- Holds the claw of the other brake coupling head, locks it and stops it.
- Datum: seal axis Z, coupling face Z = 0; angles from +X, where the claw locks.
- Claw: rounded crest of 4 mm radius, on a 39 mm radius, at Z = 16.5 when locked. It spans up to 64 degrees, enters from the negative side, and has a round recess 1.7 mm deep, 11.5 mm radius.
- It must lock by hand feel, and stop within about 1 degree past the lock.
- Seat Z = 7.5, M6 screws at (50, ±17.5).
- Pivot pin, 6 mm, at (26, 26), top at Z = 12; steady it, and back a spring at Z = 10.
- Load: 550 N on the roof, away from the body; tugs on the hose towards the seal axis.
- Road salt; 100,000 a year.

A channel in 2 mm S355 does this in one pressing. The roof's underside is at 16.5 mm, the outer wall runs down to the screwed foot, and an inner hook about 4 mm deep catches the claw when the hose is tugged. The load lies 11 mm inside the screws: 550 x 11 = 6.05 N·m on 34.8 mm of net width gives about 260 MPa, below the 355 MPa yield.

A bump 1.7 mm high with an 11 mm radius drops into the claw's recess. Its flank is at most 32 degrees steep, so a hand can twist it out again. Half of the widest claw is 32 degrees, so the stop wall stands at 32.7.

The entry flares by up to 2 mm and is cut on the slant to lead the claw in. At the pivot the sheet is pressed down into a pan; the pan's floor is the spring's seat, and its steep end is the stop. Holes are pierced after forming, then the plate is zinc plated.

CAD program (CadQuery, mm):

```python
"""Guide plate."""

from math import atan2, cos, degrees, hypot, radians, sin, tan
import cadquery as cq

LOCK_R = 39
GUIDE_HEIGHT = 16.5
MATE_HALF = 32  # a hose head's claw spans 64 degrees, and locks before it meets the stop
BUMP_H = 1.7
BUMP_R = 11
PEDESTAL_Z = 7.5
PIVOT = (26, 26)
GUIDE_SCREWS = [(50, 17.5), (50, -17.5)]
PILLAR_R = 6.5
QUARTER = 90
GUIDE_T = 2
FORM_R = 70
FORM_DEPTH = 25
DOME_R = 17
CLAW_ROUND = 4
CLAW_SLOPE = 55
LIP_SLOPE = 75
GUIDE_EAR_Z, GUIDE_EAR_R, ROLL_R, ROLL_SLOPE = 10, 6.5, 5.3, 35
ROOF_R, FOOT_R, HOOK_Z, GUIDE_END, STOP_ANGLE, STOP_Z, STOP_SLOPE = 33, 48, 12, 30, MATE_HALF + 0.7, 14, 80
LEAD_END, GUIDE_ENTRY, FLARE_START, FLARE = -23, -15, -8, 2  # the other head is laid on 46 to 50 degrees before the lock
PIN_D = 6


def polar(radius, angle, about=(0, 0)):
    return about[0] + radius * cos(radians(angle)), about[1] + radius * sin(radians(angle))


def run(height, angle):
    """How far a wall that leans by angle moves sideways over its height."""
    return abs(height) * tan(radians(angle))


PEDESTAL_R, SPREAD = hypot(*GUIDE_SCREWS[0]) + PILLAR_R, degrees(atan2(*GUIDE_SCREWS[0][::-1]))
REACH = hypot(*PIVOT)


def channel(lift, angle, rise=0):
    """The guide plate's section at an angle: inner hook, roof over the other head's claw, outer wall and foot."""
    inside, bend, hook = CLAW_ROUND + 0.3, GUIDE_T + 1, HOOK_Z + rise
    x, z = LOCK_R - run(rise, 90 - LIP_SLOPE), GUIDE_HEIGHT - inside + rise

    def bend_centre(height, normal):
        """Centre of the bend at the lower end of the roof's flank with this normal."""
        a = radians(normal)
        return x + (inside + bend - (height - z) * sin(a)) / cos(a), height

    roof = (x, z)
    inner = bend_centre(hook + bend, 90 + CLAW_SLOPE)
    outer = bend_centre(PEDESTAL_Z + bend, 90 - LIP_SLOPE)
    roof_r, bend_r = inside + lift, bend - lift
    plane = cq.Plane(origin=(0, 0, 0), xDir=(*polar(1, angle), 0), normal=(*polar(1, angle - 90), 0))
    return (
        cq.Workplane(plane)
        .moveTo(DOME_R - lift, -FORM_DEPTH)
        .lineTo(DOME_R - lift, hook + lift)
        .lineTo(*polar(bend_r, -90, inner))
        .threePointArc(polar(bend_r, CLAW_SLOPE / 2 - 90, inner), polar(bend_r, CLAW_SLOPE - 90, inner))
        .lineTo(*polar(roof_r, 90 + CLAW_SLOPE, roof))
        .threePointArc(polar(roof_r, 90 + (CLAW_SLOPE - LIP_SLOPE) / 2, roof), polar(roof_r, 90 - LIP_SLOPE, roof))
        .lineTo(*polar(bend_r, 270 - LIP_SLOPE, outer))
        .threePointArc(polar(bend_r, 270 - LIP_SLOPE / 2, outer), polar(bend_r, 270, outer))
        .lineTo(FORM_R, PEDESTAL_Z + lift)
        .lineTo(FORM_R, -FORM_DEPTH)
        .close()
    )


def ear_pan(lift):
    """The pan that is pressed down at the pivot: its sides roll the ear's edge, its steep end stops the other claw."""
    stop, top, low = polar(REACH + 0.5, STOP_ANGLE), GUIDE_HEIGHT + 1 + lift, GUIDE_EAR_Z + lift
    floor = ROLL_R - run(lift, ROLL_SLOPE / 2)
    mouth = floor + run(top - low, 90 - ROLL_SLOPE)
    along = cq.Vector(stop[0] - PIVOT[0], stop[1] - PIVOT[1], 0)
    section = cq.Plane(origin=(*PIVOT, 0), xDir=(-along.y, along.x, 0), normal=along)
    trough = (
        cq.Workplane(section)
        .polyline([(-floor, low), (floor, low), (mouth, top), (-mouth, top)])
        .close()
        .extrude(2 * along.Length)
    )
    round_end = (
        cq.Workplane(section)
        .polyline([(0, low), (floor, low), (mouth, top), (0, top)])
        .close()
        .revolve(180, (0, 0), (0, 1))
    )
    stop_plane = cq.Plane(
        origin=(*stop, STOP_Z),
        xDir=(*polar(1, STOP_ANGLE), 0),
        normal=(*polar(1, STOP_ANGLE + 90), run(1, 90 - STOP_SLOPE)),
    )
    beyond = cq.Workplane(stop_plane).workplane(offset=lift).rect(2 * FORM_R, 2 * FORM_R).extrude(-FORM_R)
    return trough.union(round_end).cut(beyond).faces("<Z").edges().fillet(GUIDE_T + 1 - lift)


def guide_form(lift):
    """All below the guide plate's lower or upper face: a channel that flares at its entry, with bump, stop and ear."""
    throat, mouth = channel(lift, FLARE_START), channel(lift, GUIDE_ENTRY - 1, FLARE)
    flare = cq.Solid.makeLoft([throat.val(), mouth.val()], True)
    # locking bump
    bump = cq.Workplane(origin=(LOCK_R, 0, GUIDE_HEIGHT - BUMP_H + BUMP_R)).sphere(BUMP_R - lift)
    return (
        throat.revolve(QUARTER, (0, 0), (0, 1))
        .union(cq.Workplane(obj=flare))
        .union(mouth.revolve(QUARTER / 2, (0, 0), (0, -1)))
        .cut(ear_pan(lift))
        .cut(bump)
    )


def guide_blank():
    """The guide plate's outline as a tall prism."""
    depth = FORM_DEPTH - 1
    middle = (LEAD_END + GUIDE_END) / 2
    roof = (
        cq.Workplane()
        .moveTo(*polar(ROOF_R, LEAD_END))
        .lineTo(*polar(FOOT_R, LEAD_END))
        .threePointArc(polar(FOOT_R, middle), polar(FOOT_R, GUIDE_END))
        .lineTo(*polar(ROOF_R, GUIDE_END))
        .threePointArc(polar(ROOF_R, middle), polar(ROOF_R, LEAD_END))
        .close()
        .extrude(depth, both=True)
    )
    # hook and wall are cut back on the slant, so that they lead the other claw in
    lead = (
        cq.Workplane()
        .polyline([
            polar(ROOF_R - 1, FLARE_START), polar(ROOF_R - 1, LEAD_END - 1), polar(FOOT_R + 1, LEAD_END - 1),
            polar(LOCK_R + CLAW_ROUND, GUIDE_ENTRY), polar(LOCK_R - CLAW_ROUND, GUIDE_ENTRY),
        ])
        .close()
        .extrude(depth + 1, both=True)
    )
    # foot with a round end about each screw
    inner_r = PEDESTAL_R - 2 * PILLAR_R
    foot = (
        cq.Workplane()
        .moveTo(*polar(PEDESTAL_R, -SPREAD))
        .threePointArc((PEDESTAL_R, 0), polar(PEDESTAL_R, SPREAD))
        .threePointArc(polar(PILLAR_R, SPREAD + 90, GUIDE_SCREWS[0]), polar(inner_r, SPREAD))
        .threePointArc((inner_r, 0), polar(inner_r, -SPREAD))
        .threePointArc(polar(PILLAR_R, -SPREAD - 90, GUIDE_SCREWS[1]), polar(PEDESTAL_R, -SPREAD))
        .close()
        .extrude(depth, both=True)
    )
    neck = (
        cq.Workplane()
        .polyline([
            polar(ROOF_R + 0.1, SPREAD), polar(LOCK_R + CLAW_ROUND + 0.7, GUIDE_END - 1),
            polar(GUIDE_EAR_R, 45, PIVOT), polar(GUIDE_EAR_R, 225, PIVOT),
        ])
        .close()
        .extrude(depth, both=True)
    )
    ear = cq.Workplane().moveTo(*PIVOT).circle(GUIDE_EAR_R).extrude(depth, both=True)

    def is_rounded(edge):
        c = edge.Center()
        return hypot(c.x, c.y) < FOOT_R + 0.1 and (c.y < 0 or c.x > ROOF_R)

    return roof.cut(lead).union(foot).union(neck).union(ear).edges("|Z").filter(is_rounded).fillet(1.2)


plate = (
    guide_blank()
    .faces(">Z").workplane(origin=(0, 0, 0))
    .pushPoints([PIVOT]).hole(PIN_D + 0.3)
    .faces(">Z").workplane(origin=(0, 0, 0))
    .pushPoints(GUIDE_SCREWS).hole(6.6)
    .intersect(guide_form(GUIDE_T))
    .cut(guide_form(0))
)

result = plate
```
